Two pawls stop the ratchet in a hand chain hoist's brake. Each swings on one pin that stands out from a 4 mm steel frame plate. Heights are from the plate's outer face.

- The plate has an 8 mm hole for the pin. Behind it, a space 11 mm across and 3 mm deep is free.
- The pawl is 4 mm thick with a 6.2 mm hole, and must lie from 7.5 to 11.5 mm high, free to swing and unable to come off. It is fitted after the pin and must come off for service.
- A coil spring of 12.8 mm inside diameter sits round the pin, between plate and pawl.
- A cover's ceiling is at 16.7 mm.
- One pawl may take the whole load: 41 N m at about 24.8 mm radius, or 1.65 kN, and half as much again at proof.
- Damp air, light grease. 40,000 a year.

The pin must stay in the plate for good, yet let the pawl off. So its tail is riveted over behind the plate, to a head 10.4 mm across and 1.2 mm high, and the pawl is kept on by a standard 5 mm E-clip in a groove.

It is cold headed from 23MnB4 bolt steel and left unhardened, since the tail has to be upset. Zinc plating keeps rust off.

A 12 mm collar, 7.5 mm high, does three jobs: it seats on the plate against the rivet head, sets the pawl's height and centres the spring. The pawl's force acts only 2 mm above it, so the 6 mm journal bends with 1,650 x 2 / 21.2 = 156 MPa. At the plate the 8 mm spigot would see 312 MPa alone, and the collar's wide seat relieves it.

The groove starts 0.3 mm above the pawl, which leaves it free to swing. The pin ends at 13.8 mm, well under the cover.

The model, in FreeCAD:

```python
"""Pawl pin."""

import FreeCAD as App
import Part
from FreeCAD import Vector

PLATE_IN = 14
PLATE_T = 4
PLATE_OUT = PLATE_IN + PLATE_T
PAWL_Z = 25.5
PAWL_T = 4
PAWL_PIN_D = 6
PAWL_COLLAR = 12
PAWL_SPIGOT = 8
PAWL_TAIL = (5.2, 1.2)
CLIP_Z, CLIP_GROOVE, CLIP_T = PAWL_Z + PAWL_T + 0.3, 5, 0.7  # E-clip DIN 6799 5


def turned(profile):
    """A solid about z from its half section (r, z)."""
    points = [Vector(r, 0, z) for r, z in profile]
    face = Part.Face(Part.makePolygon(points + points[:1]))
    return face.revolve(Vector(0, 0, 0), Vector(0, 0, 1), 360)


def pawl_pin_profile(tail):
    """From the plate's outer face; tail is the end that is riveted over."""
    r, seat, clip = PAWL_PIN_D / 2, PAWL_Z - PLATE_OUT, CLIP_Z - PLATE_OUT
    return [*tail, (PAWL_SPIGOT / 2, 0), (PAWL_COLLAR / 2, 0), (PAWL_COLLAR / 2, seat), (r, seat), (r, clip), (CLIP_GROOVE / 2, clip),
            (CLIP_GROOVE / 2, clip + CLIP_T + 0.05), (r, clip + CLIP_T + 0.05), (r, clip + 2), (0, clip + 2)]


r, h = PAWL_TAIL

result = turned(pawl_pin_profile([(0, -PLATE_T - h), (r, -PLATE_T - h), (r, -PLATE_T), (PAWL_SPIGOT / 2, -PLATE_T)]))
Part.show(result)
```
